A gold roll hoop decorates the cockpit of a toy car, behind the seat and under a clear canopy, where lamps light it. It stands on two posts 40.8 mm apart, each with a hole 2.05 mm wide through its flat top, which is 2.4 mm thick and measures at least 5 mm each way. The canopy's inside is about 13 mm above the posts' tops at the middle. The hoop carries no load, and no child can touch it, but it must stay put when the car tumbles. It should look like studded metal from all sides. One per car, 100,000 a year.

Only looks and a firm seat matter here, so the hoop is a small ABS moulding, vacuum metallised and then lacquered gold.

- **Arc:** 27.7 mm outer radius, 2.6 mm thick and 4 mm wide. Cut off level at the feet, it lands over both holes.
- **Studs:** eight, 13.4 degrees apart, each an oblong pad with a point. The points raise the top to 12.1 mm above the posts, just under the canopy.
- **Pegs:** 2 mm across and 2.4 mm long, one under each foot. They use the full thickness of the posts' tops, and cement round them holds the hoop when the car tumbles. The posts are metallised ABS too, so pegs and holes are masked before coating: the cement must grip bare ABS, as on metal and lacquer it would peel off with them.

The hoop is the same on both sides of its middle plane. The mould parts there, through the points of the studs, so every stud comes free without a slide. The gate is on a peg's end, which the post hides.

The part in FreeCAD (millimetres):

```python
"""Stud trim. x across the car, y up from the arc's centre, z along the car."""

import FreeCAD as App
import Part
from FreeCAD import Vector

HOOP_Z = 67.4
HOOP_R = 27.7
HOOP_W = 4
HOOP_FOOT = 84
HOOP_Y = 20.4
STUDS = 8
STUD_PITCH = 13.4
SIDES = (-1, 1)


def bore(d, start, way, length):
    return Part.makeCylinder(d / 2, length, Vector(*start), Vector(*way))


foot, w = HOOP_FOOT - HOOP_Z, HOOP_W / 2
hoop = Part.makeCylinder(HOOP_R, HOOP_W, Vector(0, 0, -w))
hoop = hoop.cut(Part.makeCylinder(HOOP_R - 2.6, HOOP_W, Vector(0, 0, -w)))
hoop = hoop.common(Part.makeBox(80, 40, HOOP_W, Vector(-40, foot, -w)))

parts = []
for k in range(STUDS):
    for steps in (((-0.4, 2.8, w - 0.05), (0.45, 2.55, w - 0.2)), ((0.4, 1.7, w - 0.6), (1.2, 0.3, 0.25))):  # an oblong pad, and the point on it
        stud = [Part.makePolygon([Vector(HOOP_R + up, i * a, j * b) for i, j in ((-1, -1), (1, -1), (1, 1), (-1, 1), (-1, -1))]) for up, a, b in steps]
        loft = Part.makeLoft(stud, True, True)
        loft.rotate(Vector(0, 0, 0), Vector(0, 0, 1), 90 + (k - (STUDS - 1) / 2) * STUD_PITCH)
        parts.append(loft)
parts += [bore(2, (side * HOOP_Y, foot + 0.2, 0), (0, -1, 0), 2.6) for side in SIDES]

result = hoop.multiFuse(parts)
Part.show(result)
```
